An operator's tablet, 265 × 180 × 20 mm and up to 1 kg, is stored upright in the tail of a robot. This part forms the pocket's floor, roof, back and one side. A separate plate closes the other side, its inner face 16.5 from the pocket's middle plane. It has the same finger notch, and its back edge, 1.5 thick and also turned in, lies on this part's under the same two screws.

From the lower back corner of the pocket, on the middle plane:
- Carrier behind: M4 nuts at heights 23 and 79.
- The pocket enters through a frame opening 39 wide and 284 high.
- Outer panel's inside face: 187 forward at the bottom, 172 at height 282.
- The panel's slot is 30 wide, from height 10 to 280, with a round finger recess, 60 across, at height 115.
- Two fingers must grip the tablet there.
- The tablet is lifted over the slot's lower edge.

Indoors, wiped with disinfectant. 300 a year.

A closed box cannot be folded on a press brake, so the tray stays open on the side that the separate plate closes. It is 1.5 mm 5052, stiff enough for 1 kg, and left bare.

Outside it is 282 high, which leaves 279 inside: the 265 tablet can rise over the slot's lower edge and still has room. The side's inner face is 16.5 from the middle plane, so the pocket is 33 wide, a little more than the panel's slot.

The front edge follows the leaning panel, 185 deep at the floor and 170 at the roof, about 2 short of it. The tablet does not lean: behind it lie two back edges of 1.5 and screw heads of 2.2, so its front stands at 185. That is 1 behind the slot's lower edge, but at the tablet's top about 12 past the panel's inside face, so there it stands out through the slot. The side's back edge turns in past the middle plane and takes both M4 screws, which are driven through the open front.

A notch 60 high and 39 deep in the side, at height 115, gives the fingers room beside the tablet.

The model, in build123d:

```python
"""Tablet tray. The origin is the pocket's lower back corner, on the middle plane; y points up, and z forward to the panel."""

import math
from build123d import *

DRAFT = 3
WALL = 3
BODY_FOOT = 208
BODY_L = 732
TABLET_W, TABLET_H, TABLET_Z, TABLET_T, TABLET_MARGIN, TABLET_SINK = 36, 282, 287, 1.5, 5, 24  # takes a tablet of 265 x 180
TABLET_BRACKET_Z = 338
TABLET_PITCH = 56
SCALLOP_D = 60
SCALLOP_DEPTH = 45
SCALLOP_Z = 402
TUB_Y = 196
THREADS = {3: (0.5, 3.4, 2), 4: (0.7, 4.5, 2.5), 5: (0.8, 5.5, 3), 6: (1, 6.6, 4), 8: (1.25, 9, 5), 10: (1.5, 11, 5)}
CLEAR = {d: sizes[1] for d, sizes in THREADS.items()}
X, Y, Z = Vector(1, 0, 0), Vector(0, 1, 0), Vector(0, 0, 1)
ABOUT = Rot(0, 0, 180)


def tan(degrees):
    return math.tan(math.radians(degrees))


def grid(place, dx, dy):
    return [place * Pos(x, y) for x in sorted({-dx / 2, dx / 2}) for y in sorted({-dy / 2, dy / 2})]


def on_front(x, z):
    return Plane((x, -TUB_Y, z), X, -Y).location


def on_rear(x, z):
    return ABOUT * on_front(-x, z)


def body_inset(z):
    return WALL + (z - BODY_FOOT) * tan(DRAFT)


TABLET_DEPTHS = [round(BODY_L / 2 - TUB_Y - body_inset(z)) + TABLET_SINK - 2 for z in (TABLET_Z, TABLET_Z + TABLET_H)]
TABLET_AT = on_rear(0, TABLET_Z) * Pos(0, 0, -TABLET_SINK)
TABLET_BRACKET_AT = on_rear(0, TABLET_BRACKET_Z) * Pos(0, 0, -TABLET_SINK)
TABLET_SCREWS = grid(TABLET_BRACKET_AT, 0, TABLET_PITCH)


def folded(points, thickness, radius):
    """The section of a bent sheet, from the corners of its middle line."""
    points = [Vector(p) for p in points]
    normals = [Z.cross(b - a).normalized() for a, b in zip(points, points[1:])]
    corners = list(zip(points, normals[:1] + normals, normals + normals[-1:]))
    left, right = ([p + (a + b) * (side * thickness / 2 / (1 + a.dot(b))) for p, a, b in corners] for side in (1, -1))
    with BuildSketch() as section:
        Polygon(*right, *left[::-1], align=None)
        for k, (_, a, b) in enumerate(corners[1:-1], 1):
            inner, outer = (left[k], right[k]) if a.cross(b).Z > 0 else (right[k], left[k])
            fillet(section.vertices().sort_by_distance(inner)[0], radius)
            fillet(section.vertices().sort_by_distance(outer)[0], radius + thickness)
    return section.sketch


def bars(places, d, depth=12):
    """Round cutters that reach this deep to both sides of each place."""
    with BuildPart() as cutters:
        with Locations(*places):
            Cylinder(d / 2, 2 * depth)
    return cutters.part


def tablet_wall(side, foot):
    """A side of the pocket behind the slot of the rear panel. Its mouth leans with the panel, and its foot is turned in."""
    x, margin = side * (TABLET_W - TABLET_T) / 2, TABLET_MARGIN
    with BuildPart() as wall:
        with BuildSketch(Plane.YZ.offset(x)):
            Polygon((margin, 2 * margin), (TABLET_H - margin, 2 * margin), (TABLET_H - margin, TABLET_DEPTHS[1]), (margin, TABLET_DEPTHS[0]), align=None)
            with Locations((SCALLOP_Z - TABLET_Z, TABLET_DEPTHS[0])):
                SlotOverall(2 * SCALLOP_DEPTH, SCALLOP_D, rotation=90, mode=Mode.SUBTRACT)
        extrude(amount=TABLET_T / 2, both=True)
        with BuildSketch(Plane.XZ.offset(-TABLET_H / 2)):
            add(folded([(-10 * side, foot + TABLET_T / 2), (x, foot + TABLET_T / 2), (x, 2 * margin)], TABLET_T, TABLET_T))
        extrude(amount=TABLET_H / 2 - margin, both=True)
        add(bars([TABLET_AT.inverse() * screw for screw in TABLET_SCREWS], CLEAR[4]), mode=Mode.SUBTRACT)
    return wall.part


x = (TABLET_W - TABLET_T) / 2
with BuildPart() as tray:
    add(tablet_wall(-1, 0))
    for edge, way, depth in zip((0, TABLET_H), (1, -1), TABLET_DEPTHS):  # floor and roof
        y = edge + way * TABLET_T / 2
        with BuildSketch(Plane.XY.offset(2 * TABLET_MARGIN)):
            add(folded([(x - TABLET_T, y), (-x, y), (-x, edge + way * TABLET_MARGIN)], TABLET_T, TABLET_T))
        extrude(amount=depth - 2 * TABLET_MARGIN)

result = tray.part
```
